Please design the 1,858 x 120 mm body of a belt-driven slide carrying 25 kg among carton dust. Datum: idler end x 0, centreline y 0, base z 0.

- Rail: 20 wide, 1,620 long, middle x 975, seat z 34; 27 M5, pitch 60.
- Belt: 30 wide, runs at z 14.4 and 85.7. Idler: 79 diameter, 39 wide, x 64, z 50; its fork, 66 wide, stands on z 35.5.
- Stops: 36 wide, on z 34, from 15 outward to 24 inward of x 130 and 1,820. M5 6 and 18 inward, y ±12; 5 mm dowels 7 outward, 12 inward.
- Ends: M6 at y ±40, z 20 and y ±49, z 93.5; 5 mm dowels y ±52, z 47.5.
- Top: 66 mm strip on z 101.5, two 4 x 1.5 magnets; 54 mm neck passes.
- Slot 10 nuts: base y ±40, sides z 20. M3 square nuts: sides z 84.
- Grease coupler: +y side, x 1,621, z 69, 16 mm hole.
- 3 mm sensor lead crosses at the drive end.

200 yearly.

The length is constant in section and needs hollows, slots and a closed way for the lower belt run, so it is extruded in 6063-T6. 200 bodies use about 370 m a year, enough for a die.

A web carries the rail. Under its middle a rib goes down to z 23, which leaves 11 mm of thread for the M5 screws. The rail and stop seats are skimmed 1.5 mm in one set-up, because an extruded face is not straight enough for a rail. At the idler end the web is cut away 42 mm wide and 112 mm long, so the idler clears it.

The top opening is 56 mm, 1 mm clear of the neck on each side. The strip lies on the lips in a 90 mm recess, with a shallow gutter along each edge. The magnets sit in rebates beside the opening.

Pockets 25 mm long at the ends of the base T-slots let nuts in after the ends are closed; the side slots have 20 mm ones, for shorter nuts. Open screw ports are tapped M6 at both ends.

CAD program (CadQuery, mm):

```python
"""Body."""

import cadquery as cq

PX = (1, 0, 0)
MX = (-1, 0, 0)
PY = (0, 1, 0)
PZ = (0, 0, 1)
SIDES = (-1, 1)
PITCH = {3: 0.5, 4: 0.7, 5: 0.8, 6: 1, 8: 1.25}  # ISO metric coarse
REAM_STOCK = 0.25
TIGHT = -0.03


class Holes:
    """Like holes in one face."""

    def __init__(self, face, at, d, depth, kind="drill", blind=False, head=(), sink=0):
        self.face = face  # the way that the face looks
        self.at = at  # their mouths
        self.d = d
        self.depth = depth
        self.kind = kind  # drill, ream or tap
        self.blind = blind
        self.head = head  # counterbore: diameter, depth
        self.sink = sink  # countersink or lead-in: diameter at the mouth

    @property
    def core(self):
        """The drill's diameter."""
        return {"drill": self.d, "ream": round(self.d) - REAM_STOCK, "tap": round(self.d - PITCH.get(self.d, 0) + 0.01, 1)}[self.kind]

    @property
    def drilled(self):
        """The drill's full depth: room for chips under a tap or reamer."""
        return self.depth + self.blind * {"drill": 0, "ream": 0.5, "tap": 3 * PITCH.get(self.d, 0)}[self.kind]


def grid(xs, ys, zs):
    return [(x, y, z) for x in xs for y in ys for z in zs]


def both(*sizes):
    return [side * size for size in sizes for side in SIDES]


def mirrored(half):
    """A whole outline from its half at positive first coordinates."""
    return [*half, *[(-p[0], *p[1:]) for p in reversed(half)]]


def oblong(u0, u1, v0, v1, r=0):
    return [(u0, v0, r), (u1, v0, r), (u1, v1, r), (u0, v1, r)]


def bevelled(u0, u1, v0, v1, low, high):
    """A rectangle with chamfers at its lower and upper corners."""
    return [(u0 + low, v0), (u1 - low, v0), (u1, v0 + low), (u1, v1 - high), (u1 - high, v1), (u0 + high, v1), (u0, v1 - high), (u0, v0 + low)]


STROKE = 1350
OVERRUN = 10  # from each end of the stroke to its buffer
HOME_X = 1650  # middle of the carriage
BODY_L, BODY_W, BODY_H = 1858, 120, 102
SIDE_Y = BODY_W / 2
BODY_TOP_BEVEL, BODY_FOOT_BEVEL, WALL, INNER_WALL = 3, 1.5, 4, 3
RECESS_W, STRIP_Z, OPENING_W, LIP_Z = 90, 101.5, 56, 97
GUTTER_W, GUTTER_DEEP = 5, 0.5  # along both edges of the recess
MAGNET_W, MAGNET_T = 4, 1.5  # in a rebate of each lip
MAGNET_Y = (OPENING_W + MAGNET_W) / 2
GROOVE_Z, GROOVE_MOUTH, GROOVE_LIP, GROOVE_W, GROOVE_DEEP = 84, 3.5, 2, 6, 5.6  # sensor groove for square DIN 562 M3 nuts
BAND_Z, BAND_W, BAND_DEEP = 47.5, 10, 1.5
SLOT_MOUTH, SLOT_LIP, SLOT_W, SLOT_DEEP, SLOT_FLOOR = 10, 4.5, 20, 13.5, 8  # T-slot for slot 10 nuts
SIDE_SLOT_Z = 20
FOOT_SLOT_Y = 40
ENTRY_L, ENTRY_DEEP, ENTRY_R = 20, 6, 3.5  # the lips are cut away here to let nuts in
FOOT_ENTRY_L = 25  # likewise at both ends of the foot slots
SHELF_Z, SHELF_HALF, DUCT_Z = 35.5, 33.5, 49  # web under the rail, and the floor beside it
PORTS = [(FOOT_SLOT_Y, SIDE_SLOT_Z), (49, 93.5)]  # screw ports for M6
PORT_D, PORT_SLIT = 5, 3
DOWEL_Y, DOWEL_Z, DOWEL_D, DOWEL_L = 52, 47.5, 5, 16
IDLER_BAY_L, BAY_HALF, BAY_R = 112, 21, 9.5  # the web is cut away for the idler
NOTCH_L, NOTCH_W, NOTCH_DEEP = 18, 3.4, 9  # in the floor of both sensor grooves, open to the drive end: the home sensor's lead is laid in here
GREASE_PORT_X, GREASE_Z = 29, 69  # the two nipples, from the carriage's middle
GREASE_X, GREASE_D, GREASE_SPOT = HOME_X - GREASE_PORT_X, 16, (21, 1.5)  # plugged hole for a DIN 71412 coupler: one nipple faces it at home, the other 58 on
PRY_X, PRY_L, PRY_W, PRY_DEEP = GREASE_X - 12, 10, 4, 2.5  # notch for a blade under the plug's rim
RAIL_X = 975
RAIL_Z = 34
RAIL_W = 20
RAIL_PITCH = 60
RAIL_HOLES = 27
SEAT_W = RAIL_W + 0.1
RAIL_XS = [RAIL_PITCH * (k - RAIL_HOLES // 2) for k in range(RAIL_HOLES)]
RIB_Z = 23  # underside of the rib that takes the rail screws
SLIDE_L = 290
STOP_T = 15
STOP_W = 36
STOP_FOOT_L = 24
STOP_SCREW_XS, STOP_SCREW_Y, STOP_DOWEL_XS = (6, 18), 12, (-7, 12)
BUFFER_H = 15
STOP_XS = (HOME_X - STROKE - OVERRUN - SLIDE_L / 2 - BUFFER_H, HOME_X + OVERRUN + SLIDE_L / 2 + BUFFER_H)


def at_stops(xs):
    """Places from a stop block's face, at both ends of the body."""
    return [stop + way * x for stop, way in zip(STOP_XS, (1, -1)) for x in xs]


PORT_PLACES = [(side * y, z) for y, z in PORTS for side in SIDES]
BODY_TOP_HOLES = [
    Holes(PZ, [(RAIL_X + x, 0, RAIL_Z) for x in RAIL_XS], 5, RAIL_Z - RIB_Z, "tap"),  # rail
    Holes(PZ, grid(at_stops(STOP_SCREW_XS), both(STOP_SCREW_Y), [RAIL_Z]), 5, RAIL_Z - RIB_Z, "tap"),  # stop blocks
    Holes(PZ, grid(at_stops(STOP_DOWEL_XS), [0], [RAIL_Z]), DOWEL_D + TIGHT, DOWEL_L / 2, "ream", True, sink=DOWEL_D + 0.6)]  # their dowels
BODY_END_HOLES = [holes for x, face in ((0, MX), (BODY_L, PX)) for holes in (
    Holes(face, [(x, y, z) for y, z in PORT_PLACES], 6, 22, "tap"),  # screw ports
    Holes(face, grid([x], both(DOWEL_Y), [DOWEL_Z]), DOWEL_D + TIGHT, DOWEL_L / 2, "ream", True, sink=DOWEL_D + 0.6))]  # dowels
GREASE_HOLE = Holes(PY, [(GREASE_X, SIDE_Y, GREASE_Z)], GREASE_D, WALL, head=GREASE_SPOT)
T_SLOT = mirrored([(SLOT_MOUTH / 2, -1), (SLOT_MOUTH / 2, SLOT_LIP), (SLOT_W / 2, SLOT_LIP, 0.5), (SLOT_W / 2, SLOT_DEEP - (SLOT_W - SLOT_FLOOR) / 2), (SLOT_FLOOR / 2, SLOT_DEEP)])
NUT_GROOVE = mirrored([(GROOVE_MOUTH / 2, -1), (GROOVE_MOUTH / 2, GROOVE_LIP), (GROOVE_W / 2, GROOVE_LIP), (GROOVE_W / 2, GROOVE_DEEP)])
CAVITY = mirrored([
    (SHELF_HALF, SHELF_Z), (SHELF_HALF, DUCT_Z + 3, 1), (SHELF_HALF + INNER_WALL, DUCT_Z + 3, 1), (SHELF_HALF + INNER_WALL, DUCT_Z, 1),
    (47.5, DUCT_Z, 1), (51, 53, 2), (SIDE_Y - WALL, 53, 1), (SIDE_Y - WALL, 78, 0.5), (51.5, 78, 1.5), (51.5, 87.5, 1), (43, 87.5, 4), (43, LIP_Z, 2),
    (OPENING_W / 2, LIP_Z, 1), (OPENING_W / 2, BODY_H + 1)])
BELT_CHANNEL = mirrored([(26, WALL, 1), (26, 9, 2), (SHELF_HALF, 16.5, 2), (SHELF_HALF, 30.5, 2), (19, 30.5, 2), (16, RIB_Z, 1)])
CHAMBER = [(SHELF_HALF + INNER_WALL, 26.5, 1), (43.5, 26.5, 2), (51, 34, 2), (SIDE_Y - WALL, 34, 1), (SIDE_Y - WALL, 42, 1), (51, 42, 2), (47.5, DUCT_Z - INNER_WALL, 1), (SHELF_HALF + INNER_WALL, DUCT_Z - INNER_WALL, 1)]
RAIL_SEAT = oblong(0, BODY_L, -SEAT_W / 2, SEAT_W / 2)
IDLER_BAY = oblong(-IDLER_BAY_L, IDLER_BAY_L, -BAY_HALF, BAY_HALF, BAY_R)
STOP_SEAT_XS = sorted(at_stops((-STOP_T - 8, STOP_FOOT_L + 8)))
STOP_SEATS = [oblong(*xs, -STOP_W / 2 - 0.5, STOP_W / 2 + 0.5, 7.5) for xs in (STOP_SEAT_XS[:2], STOP_SEAT_XS[2:])]


def profile(points):
    """A sketch from an outline with corner radii."""
    corners = [p[:2] for p in points]
    sketch = cq.Sketch().polygon([*corners, corners[0]])
    for p in points:
        if len(p) > 2 and p[2]:
            sketch = sketch.reset().vertices(cq.selectors.NearestToPointSelector((*p[:2], 0))).fillet(p[2])
    return sketch.reset()


def prism(axis, section, start, end):
    """Extrudes an outline or a sketch along "x" (drawn in y, z), "y" (in x, z) or "z" (in x, y)."""
    plane, way = {"x": ("YZ", 1), "y": ("XZ", -1), "z": ("XY", 1)}[axis]
    sketch = profile(section) if isinstance(section, list) else section
    return cq.Workplane(plane).workplane(offset=way * start).placeSketch(sketch).extrude(way * (end - start))


def bore(d, depth):
    return cq.Workplane("XY").circle(d / 2).extrude(-depth)


def drill(part, *patterns):
    for h in patterns:
        tool = bore(h.d, h.depth)
        if h.drilled > h.depth:
            tool = tool.union(bore(h.core, h.drilled))
        if h.head:
            tool = tool.union(bore(*h.head))
        if h.sink:
            cone = cq.Solid.makeCone(h.sink / 2, h.d / 2, (h.sink - h.d) / 2, cq.Vector(0, 0, 0), cq.Vector(0, 0, -1))
            tool = tool.union(cq.Workplane(obj=cone))
        places = [cq.Location(cq.Plane(origin=p, normal=h.face)) for p in h.at]
        part = part.cut(cq.Workplane(obj=cq.Compound.makeCompound([tool.val().moved(place) for place in places])))
    return part


def slot(u, v, length, width):
    return cq.Sketch().push([(u, v)]).slot(length - width, width).reset()


def rectangle(u, v, width, height):
    return cq.Sketch().push([(u, v)]).rect(width, height).reset()


def turned(sketch, u, v, angle):
    return sketch.moved(cq.Location((u, v, 0), (0, 0, 1), angle))


def extrusion():
    """The body as extruded, with its section in y and z."""
    hollows = [profile(CAVITY), profile(BELT_CHANNEL), rectangle(0, STRIP_Z + BODY_H / 2, RECESS_W, BODY_H)]
    for side in SIDES:
        hollows += [
            profile([(side * y, z, r) for y, z, r in CHAMBER]),
            rectangle(side * (RECESS_W - GUTTER_W) / 2, STRIP_Z, GUTTER_W, 2 * GUTTER_DEEP),
            rectangle(side * MAGNET_Y, STRIP_Z, MAGNET_W + 0.2, 2 * MAGNET_T),
            rectangle(side * SIDE_Y, BAND_Z, 2 * BAND_DEEP, BAND_W),
            turned(profile(T_SLOT), side * FOOT_SLOT_Y, 0, 0),
            turned(profile(T_SLOT), side * SIDE_Y, SIDE_SLOT_Z, side * 90),
            turned(profile(NUT_GROOVE), side * SIDE_Y, GROOVE_Z, side * 90)]
        for (y, z), way in zip(PORTS, (1, -1)):  # open screw ports
            hollows += [
                cq.Sketch().push([(side * y, z)]).circle(PORT_D / 2).reset(),
                rectangle(side * y, z + way * 7 / 2, PORT_SLIT, 7)]
    part = prism("x", bevelled(-SIDE_Y, SIDE_Y, 0, BODY_H, BODY_FOOT_BEVEL, BODY_TOP_BEVEL), 0, BODY_L)
    for hollow in hollows:
        part = part.cut(prism("x", hollow, 0, BODY_L))
    return part


def entry_pocket(x, middle, length):
    """Where nuts enter a T-slot, in x and across the slot; it is open to the body's end."""
    return oblong(x - length, x + length, middle - SLOT_W / 2, middle + SLOT_W / 2, ENTRY_R)


body = extrusion()
for seat in (RAIL_SEAT, *STOP_SEATS):  # skimmed in one set-up
    body = body.cut(prism("z", seat, RAIL_Z, SHELF_Z))
body = body.cut(prism("z", IDLER_BAY, RIB_Z, SHELF_Z))
for side in SIDES:
    for x in (0, BODY_L):
        body = body.cut(prism("y", entry_pocket(x, SIDE_SLOT_Z, ENTRY_L), side * SIDE_Y, side * (SIDE_Y - ENTRY_DEEP)))
        body = body.cut(prism("z", entry_pocket(x, side * FOOT_SLOT_Y, FOOT_ENTRY_L), 0, ENTRY_DEEP))
    body = body.cut(prism("y", slot(BODY_L, GROOVE_Z, 2 * NOTCH_L, NOTCH_W), side * SIDE_Y, side * (SIDE_Y - NOTCH_DEEP)))
body = body.cut(prism("y", slot(PRY_X, GREASE_Z, PRY_L, PRY_W), SIDE_Y - PRY_DEEP, SIDE_Y))
body = drill(body, *BODY_TOP_HOLES, *BODY_END_HOLES, GREASE_HOLE)

result = body
```
